We need the shaft of a drone motor whose rotor hangs on it in flight. Measure upward from the lower bearing's underside.

- Two bearings with 12 mm bores lie at 0 to 6 and 23 to 29 mm. They are pushed on by their inner rings.
- An aluminium rotor with a reamed 12 mm bore sits from 29.8 to 40 mm and must be fixed for good.
- The propeller's hub lies on the rotor at 40 mm. Its 16.1 mm bore has to be centred.
- The rotor lifts with up to 190 N, which must reach the lower bearing. Driving torque doesn't pass through the shaft.
- The floor of the motor's seat is at -4 mm.
- It turns at up to 3,800 rpm in wet air, and 1,200 are needed yearly.

Lift is the load that matters, so it gets a positive path at both ends. A 16 mm head, 2 mm high, sits on top of the rotor and is pulled up by it. Below the lower bearing a circlip in an 11.5 mm groove passes the force on: 190 N on the groove's 9.2 mm² shoulder is 21 MPa. The same head centres the hub with 0.1 mm of play.

The rotor's seat is 12.04 mm, a 0.04 mm press in the reamed bore, with a short lead-in. The journals are 12 mm. Seat and journals are ground in one plunge, so rotor and bearings share an axis.

Stainless 303 turns easily and resists the damp. The shaft ends at -2.5 mm, 1.5 mm clear of the floor.

The part in CadQuery (millimetres):

```python
"""Motor shaft. The lower bearing's underside, the brief's zero, is at z = 46."""

import cadquery as cq

BASE_TOP = 75
BEARING = (12, 24, 6)
BEARING_ZS = (46, BASE_TOP - 6)
WAVE = (12.2, 18, 0.2, 0.8)  # wave washer: bore, outside, sheet, working height
BELL_Z = BASE_TOP + WAVE[3]
BELL_TOP = 86
SHAFT_END, SHAFT_HEAD, SHAFT_PRESS = 43.5, (16, 2), 0.04  # a ground seat in a reamed bore
CIRCLIP = (11.5, 1.1, 1)  # DIN 471 12 x 1: groove diameter, groove width, ring


def shaft_outside():
    r, head, groove, seat = BEARING[0] / 2, SHAFT_HEAD[0] / 2, CIRCLIP[0] / 2, (BEARING[0] + SHAFT_PRESS) / 2
    clip, top = BEARING_ZS[0], BELL_TOP + SHAFT_HEAD[1]
    return [(r - 0.4, SHAFT_END), (r, SHAFT_END + 0.4), (r, clip - CIRCLIP[1]), (groove, clip - CIRCLIP[1]), (groove, clip), (r, clip),
            (r, BELL_Z), (seat, BELL_Z + 0.5), (seat, BELL_TOP), (head, BELL_TOP), (head, top - 0.4), (head - 0.4, top)]


outside = shaft_outside()
shaft = (
    cq.Workplane("XZ")
    .polyline([(0, outside[0][1]), *outside, (0, outside[-1][1])])
    .close()
    .revolve(360, (0, 0), (0, 1))
)

result = shaft
```
